Inside a microphone's perforated tube we need a frame that carries the capsules, holds the top cap, keeps a foam sleeve round, and spreads light from LEDs beneath it. Sound must reach the capsules from front and back (±x).

Datum: tube axis, z = 0 on the light board it stands on. Three M2.5 x 12 screws at 17 mm radius (60°, 180°, 300°) go down into threads that start at z = −1.6.

The capsule post has a D-shaped foot, 4 mm radius with a flat 3 mm from the axis, resting at z = 4.9. A 2.9 mm screw with a 2.4 mm high head holds it from below. Cables pass at (−6.5, ±11.5), through 9 mm holes in the board that let their plugs through.

The foam is 3 mm thick, 45.6 mm inside, z −4.6 to 87.4, pulled on from below. The cap's skirt, 24.8 mm inside radius, has windows at ±y, 10.6 mm wide, z 90.85 to 93.7. The tube ends at z = 93.9. Lifting by the cap puts 7 N on this part. 300,000 a year.

Light has to travel through the part itself, and the cap snaps to it, so I choose translucent polycarbonate: clear enough to glow and tough at the barbs.

It is a cup with 2 mm walls, 44.4 mm across at the floor and 46.6 mm under the rim. That taper is the mould's draft, and it also stretches the upper part of the 45.6 mm foam so that it grips. A wider rim, 49.2 mm, keeps the foam from creeping up.

Two windows of 142° open front and back. Two pillars about 15 mm wide remain at the sides and carry the rim. Two slides meet the core to form the windows.

Two barbs, 10 mm wide, stand 0.8 mm out from the rim, flat below and sloped above, so the cap goes on easily and stays. At 7 N they are barely loaded.

Three feet hold the floor 2.9 mm above the board, clear of the 2.4 mm screw head. A D-shaped wall, 2 mm high, keys the post so that the capsules can't turn.

The model, in CadQuery:

```python
"""Basket. Here z runs along the microphone's body: the light board's top, z = 0 in the brief, is at z = 44.6."""

import math
import cadquery as cq

BODY_R = 27.5
SHELL_TOP = 138.5
WALL = 2
SKIRT_R = 24.8
BOSS_D = 6
DECK_SCREWS = [(17 * math.cos(math.radians(a)), 17 * math.sin(math.radians(a))) for a in (60, 180, 300)]
CAPSULE_WAY = (-6.5, 11.5)
CONTROL_WAY = (-6.5, -11.5)
WIRE_WAY_D = 9
BASKET_Z, BASKET_R, BASKET_RIM, BASKET_FEET = 47.5, 22.2, 24.6, 2.9
BASKET_TOP_R, WINDOW_FROM, WINDOW_TO, WINDOW_ANGLE = 23.3, 54, 128, 142
RIM_H, BARB_W, BARB_R, BARB_LAND = 3, 10, SKIRT_R + 0.6, 1.2
CARRIER_Z = BASKET_Z + WALL
FOOT_R = 4
FOOT_FLAT = 3


def ring_sector(inner, outer, start, end):
    def at(radius, angle):
        return radius * math.cos(math.radians(angle)), radius * math.sin(math.radians(angle))

    middle = (start + end) / 2
    return (
        cq.Workplane("XY")
        .moveTo(*at(inner, start))
        .lineTo(*at(outer, start))
        .threePointArc(at(outer, middle), at(outer, end))
        .lineTo(*at(inner, end))
        .threePointArc(at(inner, middle), at(inner, start))
        .close()
    )


def foot_shape(height, play=0.0):
    radius, flat = FOOT_R + play, FOOT_FLAT + play
    half = math.sqrt(radius**2 - flat**2)
    return (
        cq.Workplane("XY", origin=(0, 0, CARRIER_Z))
        .moveTo(flat, half)
        .threePointArc((-radius, 0), (flat, -half))
        .close()
        .extrude(height)
    )


def basket_window():
    return (
        cq.Workplane("XZ")
        .polyline([(0, WINDOW_FROM), (50, WINDOW_FROM - 1), (50, WINDOW_TO + 1), (0, WINDOW_TO)])
        .close()
        .extrude(BODY_R, both=True)
        .intersect(ring_sector(BASKET_R / 2, 60, -WINDOW_ANGLE / 2, WINDOW_ANGLE / 2).extrude(SHELL_TOP))
    )


def deck_cones(bottom_radius, top_radius, height):
    cone = cq.Solid.makeCone(bottom_radius, top_radius, height)
    return (
        cq.Workplane("XY", origin=(0, 0, BASKET_Z - BASKET_FEET))
        .pushPoints(DECK_SCREWS)
        .eachpoint(lambda loc: cone.moved(loc), True)
    )


# Spreads the light, carries the capsules and the cap, and keeps the foam round
rim = SHELL_TOP - RIM_H
barbs = (
    cq.Workplane("XZ")
    .polyline([
        (BASKET_RIM - 1, rim), (BARB_R, rim), (BARB_R, rim + BARB_LAND),
        (BASKET_RIM - 0.1, SHELL_TOP - 0.3), (BASKET_RIM - 1, SHELL_TOP - 0.3),
    ])
    .close()
    .revolve(360, (0, 0, 0), (0, 1, 0))
    .intersect(cq.Workplane("XY").box(BARB_W, 2 * BODY_R, SHELL_TOP, centered=(True, True, False)))
)
window = basket_window()
basket = (
    cq.Workplane("XZ")
    .polyline([
        (0, BASKET_Z), (BASKET_R, BASKET_Z), (BASKET_TOP_R, rim), (BASKET_RIM, rim), (BASKET_RIM, SHELL_TOP),
        (BASKET_TOP_R - WALL, SHELL_TOP), (BASKET_R - WALL, CARRIER_Z), (0, CARRIER_Z),
    ])
    .close()
    .revolve(360, (0, 0, 0), (0, 1, 0))
    .union(barbs)
    .cut(window)
    .cut(window.rotate((0, 0, 0), (0, 0, 1), 180))
    .union(deck_cones(BOSS_D / 2 - 0.2, BOSS_D / 2 - 0.1, BASKET_FEET))
    .cut(deck_cones(1.45, 1.35, WALL + BASKET_FEET))
    .union(foot_shape(2, 1.4).cut(foot_shape(2, 0.1)))
)
basket = (
    basket.copyWorkplane(cq.Workplane("XY", origin=(0, 0, CARRIER_Z)))
    .pushPoints([(0, 0)])
    .hole(2 * 1.6, WALL)
    .pushPoints([CAPSULE_WAY, CONTROL_WAY])
    .hole(WIRE_WAY_D, WALL)
)

result = basket
```
